One link in this battery core joins a group of four cells to two cells of the next group, whose other two sit in a neighbouring tier. Seen from the cells, all six lie 32.8 mm from the axis: the pair at 162 and 198° from the top, the four at 234, 270, 306 and 342°. Half of the 20 A goes on to the other tier from a lane at 180°; a thin voltage-sensing wire is soldered on in a lane at 324°. Both lanes are 6.6 mm wide, with a floor 38.8 mm from the axis. At 216° a groove for the housing's screw port reaches in to 38 mm, and at least 1 mm of plastic must stay between it and the link, which needs 0.3 mm of play. The link is spot-welded and unloaded. Annual quantity: 60,000.

The screw port decides where the strip runs. A 12 mm band centred on the cells would reach 38.8 mm from the axis and hit the port's groove. I centre it at 30.6 mm, so its edge is at 36.6; with the play, 1.05 mm of plastic remains, and the band still reaches 3.8 mm past the cells' centres.

The material is 0.3 mm steel strip, nickel finished, stamped and folded in a progressive die. All 20 A crosses between the four cells and the pair, through 3.6 mm²: 5.6 A/mm².

Two tabs, each 6 mm wide, fold down 7.5 mm into the lanes. The one at 180° lies between the two cells of the pair and passes on 10 A, again 5.6 A/mm². The sensing tab has the same shape, though it carries next to nothing. A 6 x 1 mm slit over each cell forces the weld current down into the terminal.

The part in OpenSCAD (millimetres):

```openscad
// Long link.

$fn = 96;

OUTER_R = 32.8;
ARC_AT = [18, 54, 90, 126];
PAIR_AT = [162, 198];
LEFT_AT = [for (i = [len(ARC_AT) - 1 : -1 : 0]) 360 - ARC_AT[i]];
LINK_T = 0.3;
LINK_W = 12;
LINK_R = 30.6;
// solder tabs, folded into the lanes between the outer cells
TAB_W = 6;
TAB_L = 7.5;
TAB_R = 39.1;

angles = concat(PAIR_AT, LEFT_AT);
tabs = [180, -36];

function polar(r, angle) = [r * sin(angle), r * cos(angle)];

// Points of an arc, without its end point.
function arc(center, r, start, end, steps) =
    [for (i = [0 : steps - 1]) center + polar(r, start + (end - start) * i / steps)];

// A band over outer cells.
module link_outline(angles) {
    start = angles[0];
    end = angles[len(angles) - 1];
    inner = LINK_R - LINK_W / 2;
    outer = LINK_R + LINK_W / 2;
    polygon(concat(
        arc([0, 0], outer, start, end, 180),
        arc(polar(LINK_R, end), LINK_W / 2, end, end + 180, 48),
        arc([0, 0], inner, end, start, 180),
        arc(polar(LINK_R, start), LINK_W / 2, start + 180, start + 360, 48)
    ));
}

module slot(length, d) {
    hull()
        for (side = [-1, 1])
            translate([side * (length - d) / 2, 0])
                circle(d = d);
}

module strip() {
    translate([0, 0, -LINK_T])
        linear_extrude(LINK_T)
            difference() {
                link_outline(angles);

                // Slits steer the weld current.
                for (angle = angles)
                    translate(polar(OUTER_R, angle))
                        rotate(-angle)
                            slot(6, 1);
            }
}

module tab() {
    bend = [TAB_R - LINK_T, LINK_T];
    rotate([90, 0, 90])
        linear_extrude(TAB_W, center = true)
            polygon(concat(
                [[LINK_R, -LINK_T]],
                arc(bend, 2 * LINK_T, 180, 90, 24),
                [[TAB_R + LINK_T, LINK_T], [TAB_R + LINK_T, TAB_L], [TAB_R, TAB_L]],
                arc(bend, LINK_T, 90, 180, 24),
                [[TAB_R - LINK_T, 0], [LINK_R, 0]]
            ));
}

union() {
    strip();
    for (angle = tabs)
        rotate(-angle)
            tab();
}
```
